- Removable back cover of a robot's torso, painted. x is measured rearward from the wheel axle, z from the floor.
- Outer line: from x 20, z 1,005 up to a corner at 226, 1,165; vertically to a corner at 226, 1,262; forward to 166.5, 1,278. Both corners are generously rounded.
- It lies between side shells 358 mm apart, whose position scatters by about 1 mm. They offer fixing blocks 168 mm either side of the middle, at x 40 and 192 below and at x 174.5 on top, for 2.9 mm screws.
- An oval waist rises through the lower edge: about 248 mm wide, reaching 62 mm behind x 20.
- At z 1,202: a stop button in the middle and a push button 60 mm to the right, for 22 mm holes, pressed with up to 100 N.
- Underneath at x 150: a 60 mm fan in the middle (screws 50 mm square), and speakers 100 mm either side (53 mm square).
- Indoors. 100 a year.

The cover's outline is the same across its whole width, so it needs no mould. A 3 mm ABS sheet is routed flat with all its openings, by a 3 mm cutter, then bent hot over a form and painted. A laser would melt the edges, and ABS gives off hydrogen cyanide under it.

It is 355.6 mm wide, which leaves a seam of 1.2 mm at each side. The six screw holes are 5.5 mm for 2.9 mm screws under washers, so the cover can be shifted until both seams look even.

The bends have radii of 52 and 62 mm. They leave about 24 mm of flat between them, centred on the buttons, so the 22.3 mm holes lie in flat sheet.

Half an ellipse, 128 mm to each side and 88 mm along the slope, clears the waist. Fan and speakers each look out through five slots of 40 x 4 mm. They are on the underside, out of a visitor's view, and the fan's air leaves there.

The model, in CadQuery:

```python
"""Back shell. The service cover of the torso, with the stop button, the brakes' release button, the speakers and the fan."""

import math
import cadquery as cq

WALL = 3
MID_X = 20  # the waist's widest line, and the cover's lower edge
SCREEN_FOOT, SCREEN_TILT, HOUSING_DEPTH = (-283, 472), 17.5, 58
TORSO_W = 380
SIDE_DEPTH = 11
SEAM = 1.2  # between the torso's shells, for the scatter of formed and hot-bent sheet
PANEL_HOLE = 5.5
PANEL_W = TORSO_W - 2 * SIDE_DEPTH - 2 * SEAM
CROTCH_A = 497
CROWN, NAPE, BACK_CORNER = (100, 1295, 250), (226, 1262, 62), (226, 1165, 52)  # x, z, radius
TOP_SEAM_X = 166.5
WAIST_OPENING = (106, 88, 128)  # ahead, behind, half width
STOP_Z, STOP_HOLE, RELEASE_Y = 1202, 22.3, 60
VENT_X = 150
SPEAKER_Y = 100
SPEAKER_PITCH = 53
FAN_PITCH = 50
BACK_SCREW_X = (40, 192)
LUG_Y = 168
TOP_SCREW_X = (157.5, 174.5)
CLEARANCE = {2: 2.4, 2.5: 2.9, 3: 3.4, 4: 4.5, 5: 5.5, 6: 6.6, 8: 9}


def sin(degrees):
    return math.sin(math.radians(degrees))


def cos(degrees):
    return math.cos(math.radians(degrees))


def strip(corners, thickness):
    """The edge of a bent sheet. corners are (x, y) or (x, y, radius) on one face; the sheet lies to the left of them."""
    points = [cq.Vector(c[0], c[1]) for c in corners]
    ways = [(b - a).normalized() for a, b in zip(points, points[1:])]
    left = [cq.Vector(-w.y, w.x) for w in ways]

    def at(point):
        return (point.x, point.y)

    def bends(depth):
        """Where each bend starts and ends, at a depth in the sheet."""
        ends = []
        for k in range(1, len(points) - 1):
            reach = corners[k][2] * math.tan(ways[k - 1].getAngle(ways[k]) / 2)
            start = points[k] - ways[k - 1] * reach + left[k - 1] * depth
            end = points[k] + ways[k] * reach + left[k] * depth
            ends.append((at(start), at(end)))
        return ends

    outline = cq.Workplane("XZ").moveTo(*at(points[0]))
    for start, end in bends(0):
        outline = outline.lineTo(*start).tangentArcPoint(end, relative=False)
    outline = outline.lineTo(*at(points[-1])).lineTo(*at(points[-1] + left[-1] * thickness))
    for start, end in reversed(bends(thickness)):
        outline = outline.lineTo(*end).tangentArcPoint(start, relative=False)
    return outline.lineTo(*at(points[0] + left[0] * thickness)).close()


def on_screen(a, depth=0):
    """x and z of the point that lies a up the screen from its foot, and depth behind its face."""
    return (SCREEN_FOOT[0] + a * sin(SCREEN_TILT) + depth * cos(SCREEN_TILT), SCREEN_FOOT[1] + a * cos(SCREEN_TILT) - depth * sin(SCREEN_TILT))


def toward(start, end, x):
    """The point at x on the line from start to end."""
    return (x, start[1] + (end[1] - start[1]) * (x - start[0]) / (end[0] - start[0]))


def on_line(start, end, x, y=0):
    """A workplane at x on a flat of the torso's outline: its z points out of the torso, its x along -y."""
    x, z = toward(start, end, x)
    return cq.Workplane(cq.Plane((x, y, z), (0, -1, 0), (end[1] - start[1], 0, start[0] - end[0])))


CROTCH = on_screen(CROTCH_A, HOUSING_DEPTH)


def underside(x, y=0):
    return on_line(CROTCH, BACK_CORNER, x, y)


def bent_panel(corners, width=PANEL_W, thickness=WALL):
    return strip(corners, thickness).extrude(width / 2, both=True)


def waist_opening(reach):
    """A whole ellipse round the waist; its rear half cuts the cover's lower edge."""
    return underside(MID_X).ellipse(WAIST_OPENING[2], reach).extrude(2 * WALL, both=True)


shell = bent_panel([toward(CROTCH, BACK_CORNER, MID_X), BACK_CORNER, NAPE, toward(NAPE, CROWN, TOP_SEAM_X)])
shell = shell.cut(waist_opening(WAIST_OPENING[1]))

buttons = cq.Workplane("YZ", origin=(NAPE[0], 0, STOP_Z)).pushPoints([(0, 0), (RELEASE_Y, 0)])
shell = shell.cut(buttons.circle(STOP_HOLE / 2).extrude(WALL + 1, both=True))

for flat in [underside(x) for x in BACK_SCREW_X] + [on_line(NAPE, CROWN, TOP_SCREW_X[1])]:
    shell = shell.cut(flat.rarray(2 * LUG_Y, 1, 2, 1).circle(PANEL_HOLE / 2).extrude(WALL + 1, both=True))

for y, pitch in ((-SPEAKER_Y, SPEAKER_PITCH), (0, FAN_PITCH), (SPEAKER_Y, SPEAKER_PITCH)):
    screws = underside(VENT_X, y).rarray(pitch, pitch, 2, 2).circle(CLEARANCE[3] / 2).extrude(WALL + 1, both=True)
    slots = underside(VENT_X, y).rarray(1, 8, 1, 5).slot2D(40, 4).extrude(WALL + 1, both=True)
    shell = shell.cut(screws).cut(slots)

result = shell
```
